- Needed: 10,000 a year of the moving tip of a vacuum nozzle that lifts ICs of 5 to 12 mm.
- Datum: the plane where the spring presses, plus towards the IC.
- Guide: a 3.2 mm bore from -4.5 to -16.5 at rest, then 3.0 down to a stop face at -17.0 with a 2.2 hole. The fit must seal, with 0.012 to 0.016 play. Travel 2.0 mm.
- Slots pierce the bore from -5.15 to -9.05; the stem must always cover them.
- A hard 1.5 mm pin crosses at -5.9, pressed in, and carries 15 N.
- Spring: 3.7 mm inside, to be centred.
- A changer pulls with 15 N on a plain disc of 9 to 10 mm at the datum.
- The IC's face lies between +5 and +8.5. Hold it with 0.6 N at -60 kPa.
- Dark and matt for a camera, conductive, washed in alcohol.

Cup, disc and stem share one axis, so I make them as one turned piece with no joint to run out. Stainless 420 hardens against wear, conducts and stands the wash. It is blasted matt and blackened.

A 4.0 mm mouth holds 12.6 mm² × 0.06 = 0.75 N. The rim, at +7.7, is lapped flat. The disc is 9.8 × 0.6 mm.

The stem is ground to 3.186 mm, with a 2.2 passage and 0.49 walls. At 15.0 mm long it meets the stop face after exactly 2.0 mm and covers the slots throughout. Its end tapers to 2.7, which finds the bore and clears the 3.0 section.

The cross hole is 1.495 mm, a light press for a thin hard wall, and is wire-cut after hardening. Around it the stem is relieved to 3.15 over 1.8 mm, so the swelling stays off the bore. A 3.55 mm spigot centres the spring.

The model, in OpenSCAD:

```openscad
// Plunger.

$fn = 96;

EDGE_BREAK = 0.1;
CORNER_ROUND = 0.25;  // inside corners of the neck
PASSAGE_D = 2.2;  // air way through the plunger
PIN_D = 1.5;
PIN_Z = 12.4;
BORE_D = 3.2;
FLANGE_Z = 18.3;  // at rest, over the far end of the part that guides the stem; PIN_Z counts from there too
FLANGE_D = 9.8;
FLANGE_T = 0.6;
NECK_D = 3.5;
CUP_D = 6.2;
CUP_BOTTOM = 4.5;
CUP_TOP = 7.7;
CUP_ROUND = 1.0;
RIM_ROUND = 0.3;
MOUTH_D = 4.0;
MOUTH_DEPTH = 2.0;
SPIGOT_D = 3.55;  // centres the spring
SPIGOT_H = 0.5;
SPIGOT_LEAD = 0.3;
STEM_D = BORE_D - 0.014;  // the sliding fit is the vacuum seal: stems are paired with bores within 0.002 after blackening
STEM_L = 15.0;  // covers the slots over the whole stroke
PILOT_D = 2.7;  // the stem's tapered end finds the bore and stays clear of the hone's run-out
PILOT_L = 1.3;
PIN_HOLE_D = PIN_D - 0.005;  // a light press for the thin hard wall: finished pins are graded to their holes within 0.001
RELIEF_D = 3.15;  // keeps the swell round the pressed pin off the bore
RELIEF_W = 1.8;
PIN_HOLE_Z = PIN_Z - FLANGE_Z;

eps = 0.01;

// Points of an arc round (x, z), from angle a to angle b.
function arc(x, z, r, a, b, n = 24) =
    [for (i = [0 : n]) let (t = a + (b - a) * i / n) [x + r * cos(t), z + r * sin(t)]];

module half_section() {
    difference() {
        polygon(concat(
            [
                [0, -STEM_L], [PILOT_D / 2, -STEM_L], [STEM_D / 2, PILOT_L - STEM_L],  // pilot
                [STEM_D / 2, -SPIGOT_H - SPIGOT_LEAD],  // stem
                [SPIGOT_D / 2, -SPIGOT_H], [SPIGOT_D / 2, 0],  // spigot
                [FLANGE_D / 2 - EDGE_BREAK, 0], [FLANGE_D / 2, EDGE_BREAK],  // flange
                [FLANGE_D / 2, FLANGE_T - EDGE_BREAK], [FLANGE_D / 2 - EDGE_BREAK, FLANGE_T]
            ],
            // neck
            arc(NECK_D / 2 + CORNER_ROUND, FLANGE_T + CORNER_ROUND, CORNER_ROUND, 270, 180),
            arc(NECK_D / 2 + CORNER_ROUND, CUP_BOTTOM - CORNER_ROUND, CORNER_ROUND, 180, 90),
            // cup
            arc(CUP_D / 2 - CUP_ROUND, CUP_BOTTOM + CUP_ROUND, CUP_ROUND, 270, 360),
            arc(CUP_D / 2 - RIM_ROUND, CUP_TOP - RIM_ROUND, RIM_ROUND, 0, 90),
            [[0, CUP_TOP]]
        ));
        translate([RELIEF_D / 2, PIN_HOLE_Z - RELIEF_W / 2])
            square([STEM_D, RELIEF_W]);
    }
}

module plunger() {
    difference() {
        rotate_extrude() half_section();

        // air way and mouth
        translate([0, 0, -STEM_L - eps])
            cylinder(d = PASSAGE_D, h = STEM_L + CUP_TOP + 2 * eps);
        translate([0, 0, CUP_TOP - MOUTH_DEPTH])
            cylinder(d = MOUTH_D, h = MOUTH_DEPTH + eps);

        // pin hole
        translate([0, 0, PIN_HOLE_Z])
            rotate([90, 0, 0])
                cylinder(d = PIN_HOLE_D, h = 2 * STEM_D, center = true);
    }
}

plunger();
```
